Play in the last gear mesh lets a tape feeder's sprocket drift by 0.14 mm at the tape. Two of these parts rub on the sprocket's rear face and hold it still between steps. Together they should give about 15 N·mm of drag. Each sits on the round end of a leaf spring, 7 mm across and 0.15 mm thick, centred 30 mm from the sprocket's axis, and is pressed on with 1.1 N. The sprocket is a hardened steel disc, flat and unbroken between radii of 25.5 and 35.1 mm, with windows inside that band and teeth outside it. The back cover stands 2.1 mm behind the disc, and the leaf must still be able to move. Rubbing speed reaches 2.8 rad/s x 30 mm = 84 mm/s. The drag should stay steady and the disc unscored. The parts are renewed in service. Two per feeder, 8,000 a year.

The drag asked for needs a friction of 15 / (2 x 1.1 x 30) = 0.23. Pressed wool felt on smooth steel gives about 0.22, to be confirmed by test. It does not score the disc.

The pad is a disc 7 mm across. It matches the leaf's end and covers radii of 26.5 to 33.5 mm, so it stays 1 mm clear of the windows and 1.6 mm clear of the tooth roots, whose edges would tear it. The pressure is only 1.1 / 38.5 = 0.03 N/mm², which keeps wear slow.

At 1 mm thick it leaves 2.1 - 1 - 0.15 = 0.95 mm behind the leaf for movement.

The felt is bought self-adhesive and cut on a steel-rule die. A worn pad is peeled off and a new one stuck on, without any other fastening.

The model, in FreeCAD:

```python
"""Felt pad. The origin, AXLE, is the pad's own centre, 30 mm from the sprocket's axis; z = 0 is the face on the leaf, and z points to the sprocket."""

import FreeCAD as App
import Part
from FreeCAD import Vector

AXLE = (0, 0)
FELT_D = 7
FELT_T = 1

result = Part.makeCylinder(FELT_D / 2, FELT_T, Vector(*AXLE, 0))
Part.show(result)
```
